In the gear case of a robot's main joint, this wheel takes the motor's drive and passes it to an intermediate shaft, with up to 147 N m at about 270 rpm in oil. Measured from the shaft's shoulder, its seat is 22.06 mm in diameter, bored out to 10 mm, and 16 mm long, with a 6 mm wide key 14 mm long; the motor's pinion (module 1.25, 11 teeth, profile shift +0.4) lies 85 mm away and spans from 3 mm before the shoulder to 19 mm beyond it, while the shaft floats 3 mm each way. Nothing may stand past the shoulder, where another gear runs close by, nor more than 18 mm beyond it, and 4,000 are needed a year.

The 85 mm centre distance and the 11-tooth pinion give 2 × 85 / 1.25 − 11 = 125 teeth. A shift of −0.4 balances the pinion's +0.4, so the centre distance stays standard.

The face is 16 mm wide. The pinion spans 22 mm, so with 3 mm of float each way the whole face stays in mesh.

The tooth force is 147 / 0.078 = 1.9 kN. I use 16MnCr5, turned from a sawn slug, hobbed and case-hardened. Each tooth is cut 0.04 mm thin for growth in the quench.

The bore is ground to 22.00 mm after hardening. On the 22.06 mm seat the shrink fit presses with about 220 MPa and, at a friction of 0.12, carries roughly 275 N m at nominal size, over the 15 mm between the bore's chamfers and less the keyway's width. At the loosest fit it carries about half of that, 137 N m, which is just under the peak of 147 N m. The key in the broached keyway, 6 mm wide and 2.8 mm deep, is therefore needed: it takes the other 10 N m, with about 45 MPa on its flank. The body stays a plain disc, which needs no more than facing.

The model, in build123d:

```python
"""Main first wheel. The shaft's shoulder lies at z = 103, and its seat runs from there to z = 119."""

import math
from collections import namedtuple
from build123d import *

Round = namedtuple("Round", "outside inside edge", defaults=((), 0.5))
Gear = namedtuple("Gear", "module teeth shift start end wedge play", defaults=(0, 0))
Bevel = namedtuple("Bevel", "module teeth mate face")
Key = namedtuple("Key", "width length shaft at")


def polar(r, angle, centre=(0, 0)):
    return centre[0] + r * math.cos(math.radians(angle)), centre[1] + r * math.sin(math.radians(angle))


def heading(a, b):
    return math.degrees(math.atan2(b[1] - a[1], b[0] - a[0]))


def arcs(outline):
    """Each circle of an outline, with the directions of the outward normal where the outline joins and leaves it."""
    normals = [heading(a, b) - math.degrees(math.acos((a[2] - b[2]) / math.dist(a[:2], b[:2]))) for a, b in zip(outline, outline[1:] + outline[:1])]
    return [(c, a, a + (b - a) % 360 - 360 * (c[2] < 0)) for c, a, b in zip(outline, normals[-1:] + normals[:-1], normals)]


def bevel_point(gear, height, scale=1.0):
    """(r, z) of a point that stands height above the pitch cone, at the heel or scaled toward the apex, which is the origin."""
    angle = math.atan2(gear.teeth, gear.mate)
    return scale * (gear.module * gear.teeth / 2 + height * math.cos(angle)), scale * (gear.module * gear.mate / 2 - height * math.sin(angle))


def bevel_shift(gear):
    return math.copysign(0.25, gear.mate - gear.teeth)


def bevel_scale(gear):
    return 1 - gear.face / (gear.module * math.hypot(gear.teeth, gear.mate) / 2)


def thinning(gear, z):
    """What is taken off a tooth's thickness at that level. Each flank of a wedge tooth leans by the gear's wedge angle."""
    if not gear.wedge:
        return gear.play or BACKLASH
    return (gear.play or WEDGE_PLAY) - (2 * z - gear.start - gear.end) * math.tan(math.radians(gear.wedge))


def stub(gear, z):
    """Modules by which the tips of a wedge pinion are lower at that end, if it is the thin one."""
    return WEDGE_TIP * (gear.shift > 0 and gear.wedge * (2 * z - gear.start - gear.end) < 0)


def tips(gear):
    """The step of a blank that carries these teeth."""
    near, far = (gear.module * (gear.teeth + 2 + 2 * gear.shift - 2 * stub(gear, z)) for z in (gear.start, gear.end))
    return near, gear.start, gear.end, far


BACKLASH, BEVEL_BACKLASH = 0.04, 0.05  # off each tooth, for growth and run-out in the quench
WEDGE = 0.8
WEDGE_TIP = 0.25
WEDGE_PLAY = 0.005
BEVEL_CUTTER = 1.191  # the end mill that forms the roots of the bevel gears
PITCH = {3: 0.5, 4: 0.7, 5: 0.8, 6: 1, 8: 1.25, 10: 1.5, 16: 1.5}  # M16 is the fine thread of plugs and glands
KEY_DEPTH = {4: (2.5, 1.8), 6: (3.5, 2.8)}  # DIN 6885: in the shaft, in the hub
Spring = namedtuple("Spring", "wire coils free fitted")
Train = namedtuple("Train", "wheel pinion first motor_pinion web bearing outer_seal inner_seal needle spring shaft_end key cable_bore "
                            "bolts ring_bolts ring_d joint ceiling motor_face shank")
MAIN = Train(wheel=Gear(2, 133, -0.4, 53.5, 99.5, -WEDGE), pinion=Gear(2, 15, 0.4, 50, 103, WEDGE), first=Gear(1.25, 125, -0.4, 103, 119),
             motor_pinion=Gear(1.25, 11, 0.4, 100, 122), web=(79, 116, 15), bearing=(120, 180, 25), outer_seal=(140, 170, 12), inner_seal=(80, 100, 10),
             needle=(20, 26, 16), spring=Spring(1.8, 29, 89, 68), shaft_end=142.5, key=Key(6, 14, 22, 111), cable_bore=66,
             bolts=(10, 94, 10), ring_bolts=(8, 198, 16), ring_d=218, joint=52, ceiling=124, motor_face=157, shank=(16, 137, 155))


def first_wheel(t):
    return Round([tips(t.first)], [(t.key.shaft, t.first.start, t.first.end)])


def plane(axis, level):
    return {"X": Plane.YZ.offset(level), "Y": Plane.XZ.offset(-level), "Z": Plane.XY.offset(level)}[axis[-1]]


def way(side):
    return Vector(*(int(side[0] + "1") * (side[1] == axis) for axis in "XYZ"))


def seat(side, level, at=(0, 0), turn=0):
    """A place on a face, with its z along that side."""
    flat = plane(side, level)
    return Plane(flat.from_local_coords(tuple(at)), flat.x_dir, way(side)).location * Rot(0, 0, turn)


def sketch(outline):
    if len(outline) == 1:
        return Face(Wire.make_circle(outline[0][2], Plane((*outline[0][:2], 0))))
    bows = [[polar(c[2], angle, c) for angle in (a, (a + b) / 2, b)] for c, a, b in arcs(outline)]
    return Face(Wire([edge for bow, after in zip(bows, bows[1:] + bows[:1]) for edge in (Edge.make_three_point_arc(*bow), Edge.make_line(bow[2], after[0]))]))


def prism(axis, start, end, outline):
    with BuildPart() as body:
        extrude(plane(axis, start) * sketch(outline), end - start, way("+" + axis[-1]))
    return body.part


def revolved(points):
    with BuildPart() as body:
        with BuildSketch(Plane.XZ):
            Polygon(*points, align=None)
        revolve(axis=Axis.Z)
    return body.part


def contour(steps, edge, sense=1):
    """Points (r, z) along steps, with a chamfer on each standing corner of a plain step; sense is -1 in a bore."""
    points = []
    for k, (d, start, end, *far) in enumerate(steps):
        if far:
            ends = [(d / 2, start), (far[0] / 2, end)]
        else:
            before = (steps[k - 1][3:] or steps[k - 1])[0] if k else d - sense * 9
            after = steps[k + 1][0] if k + 1 < len(steps) else d - sense * 9
            a, b = (max(min(edge, sense * (d - other) / 2, (end - start) / 2.5), 0) for other in (before, after))
            ends = [(d / 2 - sense * a, start), (d / 2, start + a), (d / 2, end - b), (d / 2 - sense * b, end)]
        for p in ends:
            if not points or math.dist(p, points[-1]) > 1e-6:
                points.append(p)
    return points


def turned(shape):
    outside = contour(shape.outside, shape.edge)
    inside = contour(shape.inside, shape.edge, -1)
    if not inside or inside[0][1] > outside[0][1]:
        inside = [(0, outside[0][1]), (0, inside[0][1] if inside else outside[-1][1])] + inside
    return revolved(outside + inside[::-1])


def flank(module, teeth, shift, thin, short=0):
    """An involute flank of 20 degrees from root to tip: (radius, degrees from the tooth's middle)."""
    angle, pitch = math.radians(20), module * teeth / 2
    base, root, tip = pitch * math.cos(angle), pitch + module * (shift - 1.25), pitch + module * (shift + 1 - short)
    half = (math.pi / 2 + 2 * shift * math.tan(angle) - thin) / teeth + math.tan(angle) - angle
    low, high = (math.sqrt(max(r / base, 1.0005) ** 2 - 1) for r in (root + 0.1 * module, tip))
    rolls = [math.sqrt(low ** 2 + (high ** 2 - low ** 2) * f) for f in (0, 0.12, 0.35, 0.65, 1)]
    points = [(base * math.hypot(1, t), math.degrees(half - t + math.atan(t))) for t in rolls]
    return [(root, points[0][1] + math.degrees(0.04 * module / root))] + points


def tooth_outline(gear, z):
    side, step, edges = flank(gear.module, gear.teeth, gear.shift, thinning(gear, z) / gear.module, stub(gear, z)), 360 / gear.teeth, []
    runs = [(0, 3, 5)] if gear.teeth > 60 else [(0, 1), (1, 2, 3), (3, 4, 5)]
    for k in range(gear.teeth):
        up, down = ([(*polar(r, k * step + hand * a), z) for r, a in side] for hand in (-1, 1))
        spans = [[up[i] for i in run] for run in runs] + [[up[-1], down[-1]]] + [[down[i] for i in run[::-1]] for run in runs[::-1]]
        spans.append([down[0], (*polar(side[0][0], (k + 1) * step - side[0][1]), z)])
        edges += [Edge.make_line(*p) if len(p) == 2 else Edge.make_three_point_arc(*p) for p in spans]
    return Wire(edges)


def toothed(shape, gear):
    """A round piece with spur teeth on one of its steps."""
    pitch = gear.module * (gear.teeth / 2 + gear.shift)
    plain = [(pitch - 1.75 * gear.module if gear.start <= z <= gear.end and r > pitch else r, z) for r, z in contour(shape.outside, shape.edge)]
    with BuildPart() as body:
        if gear.wedge:
            add(Solid.make_loft([tooth_outline(gear, gear.start), tooth_outline(gear, gear.end)], ruled=True))
        else:
            extrude(Face(tooth_outline(gear, gear.start)), gear.end - gear.start, (0, 0, 1))
        add(revolved([(0, plain[0][1]), *plain, (0, plain[-1][1])]))
        if shape.inside:
            hole = contour(shape.inside, shape.edge, -1)
            add(revolved([(0, hole[0][1]), *hole, (0, hole[-1][1])]), mode=Mode.SUBTRACT)
    return body.part


def keyway(key):
    return Solid.make_box(key.shaft / 2 + KEY_DEPTH[key.width][1], key.width, 400, Plane((0, -key.width / 2, -200)))


def cutter(cut):
    """What one hole of a table takes away, with its mouth at the origin."""
    r, depth, point = cut.d / 2, cut.depth, math.tan(math.radians(31))
    if cut.kind in ("tap", "ream"):
        pilot, floor = pilot_hole(cut)
        wall = [(r, 0), (r, -depth), (pilot / 2, -depth), (pilot / 2, -floor), (0, -floor - pilot / 2 * point)]
    elif cut.kind == "countersink":
        wall = [(r, 0), (r - depth, -depth), (0, -depth)]
    elif cut.kind == "bore":
        wall = [(r + 0.5, 0), (r, -0.5), (r, -depth), (0, -depth)]
    else:
        wall = [(r, 0), (r, -depth), (0, -depth - r * point * (cut.kind == "drill"))]
    return revolved([(0, 0), *wall][::-1])


def pilot_hole(cut):
    """Diameter and depth of the drilled hole under a thread or a reamed hole."""
    if cut.kind == "tap":
        return round(cut.d - PITCH[cut.d] + 0.01, 1), cut.depth + 2 * PITCH[cut.d]
    return cut.d - (0.2 if cut.d <= 13 else 0.5), cut.depth + 1


def machine(cuts):
    """Takes a table of faces and holes off the part being built."""
    holes = []
    for cut in cuts:
        if cut.kind == "face":
            add(prism(cut.side, cut.level, cut.level - cut.depth * int(cut.side[0] + "1"), cut.spots), mode=Mode.SUBTRACT)
        else:
            hole = cutter(cut)
            holes += [seat(cut.side, cut.level, at) * hole for at in cut.spots]
    add(holes, mode=Mode.SUBTRACT)


def bevel_gap(gear):
    """Half a tooth gap at the heel, from the middle of its root to above the tip: involute on the back cone, over a root as round as the cutter."""
    m, cone = gear.module, math.atan2(gear.teeth, gear.mate)
    virtual, shift, half = gear.teeth / math.cos(cone), bevel_shift(gear), BEVEL_CUTTER / 2 / bevel_scale(gear)
    side = [polar(r, 180 / virtual - a) for r, a in flank(m, virtual, shift, BEVEL_BACKLASH / m)[1:]]
    floor, rise = m * (virtual / 2 + shift - 1.3), half * math.cos(cone)
    root = [(floor + rise * (1 - u), half * v) for u, v in (polar(1, angle) for angle in (15, 50, 85))]
    side = root + [(u, v) for u, v in side if u > floor + rise and v > half] + [(side[-1][0] + 0.4 * m, side[-1][1] + 0.2 * m)]
    return [Vector(r, v, z) for (r, z), v in ((bevel_point(gear, u - m * virtual / 2), v) for u, v in side)]


def bevel_gear(shape, gear):
    """A blank with straight bevel teeth, whose lines all run to the origin."""
    side = bevel_gap(gear)
    gap = [Vector(p.X, -p.Y, p.Z) for p in side[::-1]] + side
    near, far = ([p * s for p in gap] for s in (0.8 * bevel_scale(gear), 1.25))
    walls = [(near[k - 1], near[k], far[k], far[k - 1]) for k in range(len(gap))]
    tool = Solid(Shell([Face(Wire.make_polygon(points)) for points in (near, far, *walls)]))
    with BuildPart() as body:
        add(turned(shape))
        with PolarLocations(0, gear.teeth, 180 / gear.teeth):
            add(tool, mode=Mode.SUBTRACT)
    return body.part


def geared(shape, gear):
    return (bevel_gear if isinstance(gear, Bevel) else toothed)(shape, gear)


def keyed_wheel(shape, gear, key, *cuts):
    with BuildPart() as wheel:
        add(geared(shape, gear))
        add(keyway(key), mode=Mode.SUBTRACT)
        if cuts:
            machine(cuts)
    return wheel.part


result = keyed_wheel(first_wheel(MAIN), MAIN.first, MAIN.key)
```
